Design the lower support for a drone's arm where it crosses the platform. Datum: the arm's axis, at a point 162 mm from the vehicle's centre; outward is positive.

- Platform: flat, its top 37 mm below the axis, with 4.5 mm holes at ±21 mm along the arm and ±22.5 mm across.
- Arm: 30 mm tube up to +14 mm, then a 33 mm sleeve.
- A separate cap closes over the arm from above and shares the platform's holes. The pair must grip the arm.
- Room along the arm: from -50 mm (body cover) to +58 mm (a collar turned by hand). Beneath the front right arm, four 6 mm battery leads cross about 13 mm above the platform and reach out to -31 mm.
- Load: about 150 N down in a hard landing; in flight up to 26 N m of bending in the arm, which the body further in shares.
- Sun and damp. 80 a year.

If the saddle took all the bending, its two walls, 44 mm between centres, would see 26 / 0.044 = 590 N. On 16 x 30 mm under the tube that is 1.2 MPa, which plastic bears. The shape is a block with a stepped half-bore, so I print it in ASA, which stands sunlight.

Two walls, each 16 mm thick and 58 mm wide, run from the platform up to the arm, and the bolts pass down through them. A half-round web, 8 mm thick round the tube, ties the walls together. Filling the space below it would add mass and carry little. The whole is 60 mm long and ends at ±30 mm, well short of the cover and the collar. At the front right arm, though, the outermost battery lead passes at most 1 mm from the inboard wall and can chafe on it. That lead must have an abrasion-resistant sleeve where it passes the wall before the drone flies.

The seat is 30 mm in diameter inboard and 33 mm outboard. It steps 0.2 mm before the sleeve begins, so the sleeve's end never rides on the smaller bore. The top face stops 0.5 mm below the axis. With the same on the cap, the bolts close on the arm before the halves meet.

It is printed on end. The seat then stands upright and comes out round, and the landing force runs within the layers.

The part in OpenSCAD (millimetres):

```openscad
// Root saddle.

$fn = 96;

PLATFORM_Z = 350;
ARM_Z = 390;
PLATE_T = 3;
PLATFORM_TOP = PLATFORM_Z + PLATE_T;
CLEAR4 = 4.5;
QUADRANTS = [[1, 1], [-1, 1], [-1, -1], [1, -1]];
ARM_D = 30;
BLOCK_R = 162;
BLOCK_L = 60;
BLOCK_W = 58;
BLOCK_WALL = 16;
BLOCK_GAP = 1;
BLOCK_WEB_R = 23;
BLOCK_BOLTS = [for (q = QUADRANTS) [21 * q[0], 22.5 * q[1]]];
FOLD_R = 237;
SLEEVE_D = 33;
ROOT_SLEEVE_L = 61;
eps = 0.01;

module rounded_rectangle(size, r) {
    offset(r = r)
        square([size[0] - 2 * r, size[1] - 2 * r], center = true);
}

// The seat: the tube inboard, the sleeve outboard.
module root_bore() {
    step = FOLD_R - ROOT_SLEEVE_L - BLOCK_R - 0.2;
    rotate([0, 90, 0]) {
        translate([0, 0, -BLOCK_L])
            cylinder(d = ARM_D, h = 2 * BLOCK_L - 1);
        translate([0, 0, step])
            cylinder(d = SLEEVE_D, h = BLOCK_L - step);
    }
}

module walls() {
    for (side = [-1, 1])
        translate([side * (BLOCK_L - BLOCK_WALL) / 2, 0, PLATFORM_TOP - ARM_Z])
            linear_extrude(height = ARM_Z - PLATFORM_TOP)
                rounded_rectangle([BLOCK_WALL, BLOCK_W], 2);
}

// The web runs to the middle of each wall.
module web() {
    rotate([0, 90, 0])
        cylinder(r = BLOCK_WEB_R, h = BLOCK_L - BLOCK_WALL, center = true);
}

difference() {
    union() {
        walls();
        web();
    }
    translate([-BLOCK_L, -BLOCK_W, -BLOCK_GAP / 2])
        cube([2 * BLOCK_L, 2 * BLOCK_W, BLOCK_WEB_R + BLOCK_GAP]);
    root_bore();
    for (p = BLOCK_BOLTS)
        translate([p[0], p[1], PLATFORM_TOP - ARM_Z - eps])
            cylinder(d = CLEAR4, h = ARM_Z - PLATFORM_TOP + 2 * eps);
}
```
